- Floor and two ends of a closed electronics box in a mobile cleaning robot.
- Datum: middle of its underside, on the chassis plate; x right, y forward, z up, in mm.
- Chassis: M4 threads at (±110, ±45).
- Two circuit boards, 150 x 130, lie side by side with their undersides at z 10. Their screws are at x ±7.5 and ±147.5, y ±60. They go in from above.
- Cover: underside at z 130, M4 screws at (±146, ±50). It carries about 0.8 kg of computer and drivers.
- Separate front and rear walls stand with their inner faces at y ±66.
- A 40 mm fan blows in at the left end, centred at y 0, z 72, with M3 screws at two opposite corners, 16 from its centre lines. The air leaves at the right.
- Wheel guards stand at x ±184.
- Light weight matters. 2,000 a year.

2 mm aluminium sheet, laser cut and bent, weighs about 0.42 kg here and needs no tooling. The tray is one strip 132 mm deep, folded up at both ends to an outside width of 318 mm. Front and rear stay open, so all plugs can be reached before the walls go on.

The tops of the ends turn inward by 21 mm and carry the cover on four press nuts. That leaves a 276 mm opening. A 150 mm board passes through it and then slides outward under the flange. Four 6 mm holes in the flanges let a screwdriver reach the outer board screws.

Eight 4.2 mm holes in the floor take press-in standoffs for the boards.

The fan's grille is cut straight into the left end. Seven slots of 6 x 40 mm at the right give about 1,600 mm², twice the fan's own opening, so they do not throttle it.

The model, in CadQuery:

```python
"""Box tray."""

import cadquery as cq


def both(*points):
    """Each point and its mirror image in x."""
    return [(s * p[0], *p[1:]) for p in points for s in (-1, 1)]


def around(centre, *offsets):
    return [(centre[0] + u, centre[1] + v) for u, v in offsets]


BOX, BOX_AT, BOX_T = (318, 136, 130), (0, -83.5), 2
BOX_SCREWS, BOX_LID_SCREWS, FAN_AT = both((110, -45), (110, 45)), both((146, -50), (146, 50)), (0, 72)
FAN_SCREWS = around(FAN_AT, (-16, -16), (16, 16))
BOARD_AT = {"power": (-77.5, BOX_AT[1]), "control": (77.5, BOX_AT[1])}
BOARD_HOLES = both((70, -60), (70, 60))


def side_on(x):
    """Upright at x, with (y, z) as its axes; it looks to the right."""
    return cq.Workplane("YZ", origin=(x, 0, 0))


def drill(plane, deep, d, points):
    """Round cutters that start on the plane."""
    return plane.pushPoints(points).circle(d / 2).extrude(deep)


def pads(plane, w, h, r, points):
    """Upright cutters with rounded corners, through the wall at the plane."""
    return plane.pushPoints(points).box(w, h, 2 * BOX_T).edges("|X").fillet(r)


BOARD_POSTS = [(x + u - BOX_AT[0], y + v - BOX_AT[1]) for x, y in BOARD_AT.values() for u, v in BOARD_HOLES]

x = BOX[0] / 2 - BOX_T / 2
middle = (0, 0, BOX[2] / 2)
inside = (
    cq.Workplane("XY", origin=middle)
    .box(BOX[0] - 2 * BOX_T, BOX[1], BOX[2] - 2 * BOX_T)
    .edges("|Y")
    .fillet(BOX_T)
)
opening = cq.Workplane("XY", origin=(0, 0, BOX[2])).box(2 * (x - 20), BOX[1], 20)
tray = (
    cq.Workplane("XY", origin=middle)
    .box(BOX[0], BOX[1] - 2 * BOX_T, BOX[2])
    .edges("|Y")
    .fillet(2 * BOX_T)
    .cut(inside)
    .cut(opening)
)

floor = cq.Workplane("XY", origin=(0, 0, -1))
tray = tray.cut(drill(floor, BOX_T + 2, 4.5, BOX_SCREWS))
tray = tray.cut(drill(floor, BOX_T + 2, 4.2, BOARD_POSTS))

lid = cq.Workplane("XY", origin=(0, 0, BOX[2]))
tray = tray.cut(drill(lid, -BOX_T, 5.4, BOX_LID_SCREWS))
tray = tray.cut(drill(lid, -BOX_T, 6, [p for p in BOARD_POSTS if abs(p[0]) > x - 20]))  # for the driver

tray = tray.cut(drill(side_on(-x - 2), 4, 3.4, FAN_SCREWS))
for y, h in ((-13.5, 20), (-6.75, 32), (0, 36), (6.75, 32), (13.5, 20)):  # the fan's grille
    tray = tray.cut(pads(side_on(-x), 4.4, h, 2.1, around(FAN_AT, (y, 0))))
tray = tray.cut(pads(side_on(x), 6, 40, 2.9, [(y, FAN_AT[1]) for y in range(-48, 49, 16)]))  # vents

result = tray
```
